Design the drive-end shield of a servo motor. It hangs the motor on a gearbox and carries the front bearing. Datum: the joint with the motor housing, z = 0, positive toward the gearbox.

Housing side: 130 mm register bore; four M5 screws, first at (39, 61.5), then every 90°; a 6 mm pin standing out 4 mm at (39, −61.5).

Gearbox side: face at z = 16, spigot 130 mm × 3.5 mm, four 11 mm holes on a 165 mm circle at 45°.

On the axis: bearing 62 × 16 mm from z = −13.5 to 2.5, free to slide; a wave spring 61 mm across and 2.5 mm high ahead of it; a 47 × 7 mm shaft seal from z = 7 to 14. A 30 mm shaft passes through, 28 mm at the seal.

Winding ends fill radii 38 to 57 mm up to z = −6, and to 62 mm up to z = −10. The rotor ends at z = −17.

Bearing load is 993 N, temperature about 95 °C, and oil wets the front. Maximum width 160 mm. We need 5,000 yearly.

Ribs, hub and corner ears in one piece suit gravity die casting in A356, with 1.5° draft outside. The precise diameters are turned afterwards.

The outside is a 141 mm square. Its ears are 11 mm thick, spot-faced to 10 mm under the bolt heads. Between hub and rim runs a 4.5 mm web with eight ribs on each side, staggered. The inner ribs stop at about z = −2, clear of the windings.

The bearing presses on its seat with only 993 / (62 × 16) = 1 MPa, so bare aluminium will do. But the seat opens by about 0.05 mm when warm, and the sliding outer ring could creep round. A 2 mm groove at mid-width takes an O-ring to stop that.

A second groove, in the register, seals the housing joint. The M5 heads sink 5.5 mm, below the gearbox face. The seal's boss ends 1.5 mm behind that face.

The model, in FreeCAD:

```python
"""Flange."""

import FreeCAD as App
import Part
from FreeCAD import Vector
from math import cos, radians, sin, sqrt, tan

BODY = 141
FLAT_W = 94
EDGE_CHAMFER = 4
RECESS_CHAMFER = 6
SHIELD_T = 10
HOUSING_L = 222
FLANGE_T = 16
FLANGE_Z = SHIELD_T + HOUSING_L
FACE_Z = FLANGE_Z + FLANGE_T
TIE_AT = (39, 61.5)  # four screws in a pinwheel tie each shield to the housing
TIE_SEAT_D, TIE_SEAT_DEPTH = 10, 5.5
PIN_AT = (TIE_AT[0], -TIE_AT[1])  # a spring pin clocks each shield
PIN_HOLE_D = 6.5
PIN_HOLE_DEPTH = 5
FRONT_REGISTER = 130
REGISTER_L, REGISTER_PLAY = 8, 0.02  # H7/js7: the registers centre the rotor in the stator
RING_GROOVE_AT, RING_GROOVE_W, RING_GROOVE_DEPTH = 2.5, 2.8, 1.55  # for 2 mm cord
STOCK = 1
DRAFT, CAST_EDGE_R = 3, 1.5
BOLT_CIRCLE, BOLT_HOLE_D = 165, 11
SPIGOT_D, SPIGOT_H = 130, 3.5
EAR_T, EAR_R = 11, 15
SPOT_FACE_D, SPOT_FACE_DEPTH = 20, 1
FLANGE_DRAFT = 1.5
FLANGE_RIBS, RIB_T = 8, 3.2
FRONT_BEARING, FRONT_BEARING_Z = (30, 62, 16, 40.2, 9.5), 218.5
WAVE_H = 2.5
CREEP_GROOVE_D, CREEP_GROOVE_W = 64.4, 2  # an O-ring of 1.5 mm cord keeps the floating outer ring from turning in its warm seat
SEAL, SEAL_WEB_D = (28, 47, 7), 42
SEAL_SETBACK = 1.5  # the seal's boss stays behind the shaft's shoulder, clear of a pinion's hub
SEAL_Z = FACE_Z - SEAL_SETBACK - 0.5 - SEAL[2]
CLEARANCE = {3: 3.4, 4: 4.5, 5: 5.5}
ORIGIN = Vector(0, 0, 0)
X, Y, Z = Vector(1, 0, 0), Vector(0, 1, 0), Vector(0, 0, 1)


def polar(radius, angle):
    return radius * cos(radians(angle)), radius * sin(radians(angle))


def turned(point, angle):
    c, s = cos(radians(angle)), sin(radians(angle))
    return (point[0] * c - point[1] * s, point[0] * s + point[1] * c, *point[2:])


def four(point):
    return [turned(point, a) for a in range(0, 360, 90)]


def diagonals(circle):
    return four(polar(circle / 2, 45))


def rising(height, angle=DRAFT):
    """How far a drafted wall of that height leans."""
    return height * tan(radians(angle))


TIES = four(TIE_AT)


def outline(points, origin=ORIGIN, x_dir=X, y_dir=Y):
    """A closed outline; a third number rounds that corner."""
    corners = [origin + x_dir * p[0] + y_dir * p[1] for p in points]
    count = len(points)
    bends = []
    for i, p in enumerate(points):
        corner = corners[i]
        if len(p) < 3:
            bends.append((corner, None, corner))
            continue
        back = (corners[i - 1] - corner).normalize()
        ahead = (corners[(i + 1) % count] - corner).normalize()
        half = back.getAngle(ahead) / 2
        reach = p[2] / tan(half)
        middle = corner + (back + ahead).normalize() * (p[2] / sin(half) - p[2])
        bends.append((corner + back * reach, middle, corner + ahead * reach))
    edges = []
    for i, (start, middle, end) in enumerate(bends):
        if middle is not None:
            edges.append(Part.Arc(start, middle, end).toShape())
        edges.append(Part.LineSegment(end, bends[(i + 1) % count][0]).toShape())
    return Part.Wire(edges)


def turn(points):
    """Half a section (radius, z), revolved."""
    return Part.Face(outline(points, ORIGIN, X, Z)).revolve(ORIGIN, Z, 360)


def cross(inset=0.0):
    """The body's outline: a square with four recessed corners."""
    a, b, lean = BODY / 2 - inset, FLAT_W / 2 - inset, inset * (2 - sqrt(2))
    edge, floor = EDGE_CHAMFER - lean, RECESS_CHAMFER + lean
    outer, inner = CAST_EDGE_R + 0.5 - inset, CAST_EDGE_R + 0.5 + inset
    quarter = [(a, b - edge, outer), (a - edge, b, outer), (b + floor, b, inner),
               (b, b + floor, inner), (b, a - edge, outer), (b - edge, a, outer)]
    return [turned(p, angle) for angle in range(0, 360, 90) for p in quarter]


def square(inset=0.0):
    """The flange's outline: a square with rounded corners."""
    return four((BODY / 2 - inset, BODY / 2 - inset, EAR_R - inset))


def drafted(shape, top, bottom):
    """A block that leans inward from its top to its bottom."""
    lean = rising(top - bottom, FLANGE_DRAFT)
    return Part.makeLoft([outline(shape(), Vector(0, 0, top)), outline(shape(lean), Vector(0, 0, bottom))], True, True)


def drilled(d, depth, point=140):
    """A blind hole from z = 0 downward, with the drill's point."""
    return turn([(0, 0), (d / 2, 0), (d / 2, -depth), (0, -depth - d / 2 / tan(radians(point / 2)))])


def register(d):
    """The turned outline of a shield's register with its O-ring groove, from the joint face (z = 0) to the tip."""
    r, root = (d - REGISTER_PLAY) / 2, d / 2 - RING_GROOVE_DEPTH
    a, b = RING_GROOVE_AT, RING_GROOVE_AT + RING_GROOVE_W
    return [(r, 0), (r, a), (root, a), (root, b), (r, b), (r, REGISTER_L - 1), (r - 0.6, REGISTER_L)]


def rib(inner, outer, foot, height):
    """A drafted rib along +x that stands on the web at z = foot, with a fillet at its root and a rounded crest."""
    root, sunk = RIB_T / 2 + rising(abs(height)), foot - height / abs(height)
    side = [(root + 2, sunk), (root + 2, foot), (root, foot, CAST_EDGE_R), (RIB_T / 2, foot + height, 1)]
    profile = outline([*side, *[(-p[0], *p[1:]) for p in reversed(side)]], Vector(inner, 0, 0), Y, Z)
    return Part.Face(profile).extrude(Vector(outer - inner, 0, 0))


EAR_BACK = FLANGE_T - EAR_T
HUB_TIP = FRONT_BEARING_Z - FLANGE_Z - 1
SPRING_SEAT = FRONT_BEARING_Z + FRONT_BEARING[2] + WAVE_H - FLANGE_Z
SEAL_SEAT = SEAL_Z - FLANGE_Z
SEAL_BOSS = FLANGE_T - SEAL_SETBACK
CREEP_RING_Z = FRONT_BEARING_Z + FRONT_BEARING[2] / 2
WEB = (4.5, 9)


def flange_casting():
    ring, face, tip = FRONT_REGISTER / 2 + STOCK, FLANGE_T + STOCK, -REGISTER_L - STOCK
    seat, seal = FRONT_BEARING[1] / 2 - STOCK, SEAL[1] / 2 - STOCK
    # the ears blend into the body, and are then trimmed to the square
    half = BOLT_CIRCLE / 2
    casting = Part.makeBox(BOLT_CIRCLE, BOLT_CIRCLE, face - EAR_BACK, Vector(-half, -half, EAR_BACK))
    casting = casting.fuse(drafted(cross, face, -STOCK)).removeSplitter()
    blend = [e for e in casting.Edges
             if abs(e.CenterOfMass.z - EAR_BACK) < 1e-3
             and max(abs(e.CenterOfMass.x), abs(e.CenterOfMass.y)) < half - 5]
    casting = casting.makeFillet(CAST_EDGE_R, blend)
    casting = casting.common(drafted(square, face, -STOCK)).removeSplitter()
    casting = casting.cut(Part.makeCylinder(ring - 2, 3 * FLANGE_T, Vector(0, 0, -1.5 * FLANGE_T)))
    # Register ring, spigot, web and hub, which is cast shut to carry a riser
    casting = casting.fuse(turn([
        (ring + 2, -STOCK), (ring + 0.15, -STOCK, 1), (ring - 0.15, tip), (ring - 5, tip), (ring - 5.7, WEB[0], 3), (seat + 6.3, WEB[0], 3), (seat + 5.6, HUB_TIP - STOCK),
        (seat + 0.3, HUB_TIP - STOCK), (seat - 0.4, SPRING_SEAT - STOCK, 1.5), (0, SPRING_SEAT - STOCK),
        (0, SEAL_BOSS + STOCK), (seal + 5.5, SEAL_BOSS + STOCK), (seal + 5.9, WEB[1], 3), (ring - 5.7, WEB[1], 3),
        (ring - 5.2, face + SPIGOT_H), (ring - 0.1, face + SPIGOT_H), (ring + 0.1, face, 1), (ring + 2, face)])).removeSplitter()
    # ribs on both sides of the web, staggered
    inner_rib = rib(seat + 3, ring - 3, WEB[0] + 0.1, -6.5)
    outer_rib = rib(seal + 3, ring - 3, WEB[1] - 0.1, 5)
    pitch = 360 / FLANGE_RIBS
    ribs = [inner_rib.rotated(ORIGIN, Z, i * pitch) for i in range(FLANGE_RIBS)]
    ribs += [outer_rib.rotated(ORIGIN, Z, (i + 0.5) * pitch) for i in range(FLANGE_RIBS)]
    return casting.multiFuse(ribs).removeSplitter()


def flange_bore():
    """Turned from the inner side: bearing seat, spring seat, web."""
    seat = FRONT_BEARING[1] / 2 + 0.005
    return [(seat + 0.6, HUB_TIP), (seat, HUB_TIP + 1), (seat, SPRING_SEAT), (SEAL_WEB_D / 2, SPRING_SEAT), (SEAL_WEB_D / 2, SEAL_SEAT)]


def seal_seat():
    return [(SEAL[1] / 2 + 0.4, SEAL_BOSS), (SEAL[1] / 2, SEAL_BOSS - 1), (SEAL[1] / 2, SEAL_SEAT)]


def spigot():
    return [(SPIGOT_D / 2, FLANGE_T), (SPIGOT_D / 2, FLANGE_T + SPIGOT_H - 0.6), (SPIGOT_D / 2 - 0.6, FLANGE_T + SPIGOT_H)]


top = FLANGE_T + SPIGOT_H
flange = flange_casting()
flange = flange.cut(turn([*[(r, -z) for r, z in register(FRONT_REGISTER)], (57, -REGISTER_L), (57, HUB_TIP), (0, HUB_TIP), (0, -20), (BODY, -20), (BODY, 0)]))
flange = flange.cut(turn([(0, HUB_TIP), *flange_bore(), (0, SEAL_SEAT)]))
flange = flange.cut(turn([*spigot(), (57, top), (57, SEAL_BOSS), *seal_seat(), (0, SEAL_SEAT), (0, 30), (BODY, 30), (BODY, FLANGE_T)]))
for x, y in diagonals(BOLT_CIRCLE):
    flange = flange.cut(Part.makeCylinder(BOLT_HOLE_D / 2, EAR_T, Vector(x, y, EAR_BACK)))
    flange = flange.cut(Part.makeCylinder(SPOT_FACE_D / 2, EAR_BACK, Vector(x, y, SPOT_FACE_DEPTH)))
flange = flange.cut(Part.makeCylinder(CREEP_GROOVE_D / 2, CREEP_GROOVE_W, Vector(0, 0, CREEP_RING_Z - FLANGE_Z - CREEP_GROOVE_W / 2)))
for x, y in TIES:
    flange = flange.cut(Part.makeCylinder(CLEARANCE[5] / 2, 3 * FLANGE_T, Vector(x, y, -FLANGE_T)))
    flange = flange.cut(Part.makeCylinder(TIE_SEAT_D / 2, TIE_SEAT_DEPTH + 1, Vector(x, y, FLANGE_T - TIE_SEAT_DEPTH)))
pin_hole = drilled(PIN_HOLE_D, PIN_HOLE_DEPTH).rotated(ORIGIN, X, 180)
flange = flange.cut(pin_hole.translated(Vector(*PIN_AT, 0)))

result = flange.removeSplitter()
Part.show(result)
```
